Hand tools, up to 50 N of them, lie on this piece beneath a bench top, and the seated worker draws it forward 220 mm, often by one corner; the bench sells 300 a year. It runs between two fixed runners with faces 669 mm apart and plastic-lined grooves 10 mm high, whose floors are 684 mm apart and which reach 525 mm forward from the back panel, the stop when it is home. Measured from that panel and the bench's middle, a strip 18 mm deep lies on its rear edge with 3.5 mm screws at 0 and ±240 mm, stop blocks sit below with 3.5 mm screws at ±296 and ±320 mm, all 9 mm forward, and over the middle 300 mm it may reach at most 400 mm forward, to leave room for the worker's body.

A wide, shallow slide pulled at a corner tends to jam, so depth comes first. At 450 mm deep it keeps 305 mm in the grooves when fully out. With friction at 0.3 and a pull at the very edge, 2 x 0.3 x 341 / 305 = 0.67, and it would lock at 1.

It is 9 mm plywood, which leaves 1 mm of play in the grooves and stays flat across its width. Fifty newtons spread over it bend it about 1.3 mm, even without help from the rear strip. The width is 682.4 mm, for 1.6 mm of play between the groove floors.

A hollow in the front, 530 mm wide and 90 mm deep, makes room for the body and leaves a horn on each side to pull by. The outline is routed from sheet, and the upper edges are rounded 2 mm. The strip's screw holes are countersunk from below. All screw holes are 4 mm, and the wood is varnished.

The part in FreeCAD (millimetres):

```python
"""Shelf."""

import FreeCAD as App
import Part
from FreeCAD import Vector

OPENING = 705
EDGE_R = 2
SCREW_PLAY = 0.5
SIDE_PLAY = 1.6
STRIP_SCREW = (3.5, 25)
STOP_SCREW = (3.5, 30)
STOP_X = 332
STOP_HOLES = (12, 36)
BOARD = 18
RUNNER_W = 18
RUNNER_GROOVE = 9
LINER_T = 1.5
RUNNER_X = OPENING / 2 - RUNNER_W
SHELF_W, SHELF_D, SHELF_T, SHELF_RECESS = 2 * (RUNNER_X + RUNNER_GROOVE - LINER_T) - SIDE_PLAY, 450, 9, (530, 90)
STRIP_SCREWS = (-240, 0, 240)
SIDES = (-1, 1)


def recessed(width, depth, recess):
    """Plan of a board with its rear edge on y = 0 and a hollow in its front."""
    x, r = width / 2, recess[0] / 2
    points = [(r, -depth), (x, -depth), (x, 0), (-x, 0), (-x, -depth), (-r, -depth)]
    points = [Vector(px, py, 0) for px, py in points]
    hollow = Part.Arc(points[-1], Vector(0, recess[1] - depth, 0), points[0]).toShape()
    return Part.Face(Part.Wire(Part.makePolygon(points).Edges + [hollow]))


shelf = recessed(SHELF_W, SHELF_D, SHELF_RECESS).extrude(Vector(0, 0, SHELF_T))
top = max(shelf.Faces, key=lambda f: f.CenterOfMass.z)
shelf = shelf.makeFillet(EDGE_R, top.Edges)

holes = []
for x in STRIP_SCREWS:
    pos = Vector(x, -BOARD / 2, 0)
    holes.append(Part.makeCylinder((STRIP_SCREW[0] + SCREW_PLAY) / 2, SHELF_T, pos))
    # 90 degree countersink, as deep as its radius
    holes.append(Part.makeCone(STRIP_SCREW[0], 0, STRIP_SCREW[0], pos))
for s in SIDES:
    for x in STOP_HOLES:
        pos = Vector(s * (STOP_X - x), -BOARD / 2, 0)
        holes.append(Part.makeCylinder((STOP_SCREW[0] + SCREW_PLAY) / 2, SHELF_T, pos))
shelf = shelf.cut(holes)

result = shelf
Part.show(result)
```
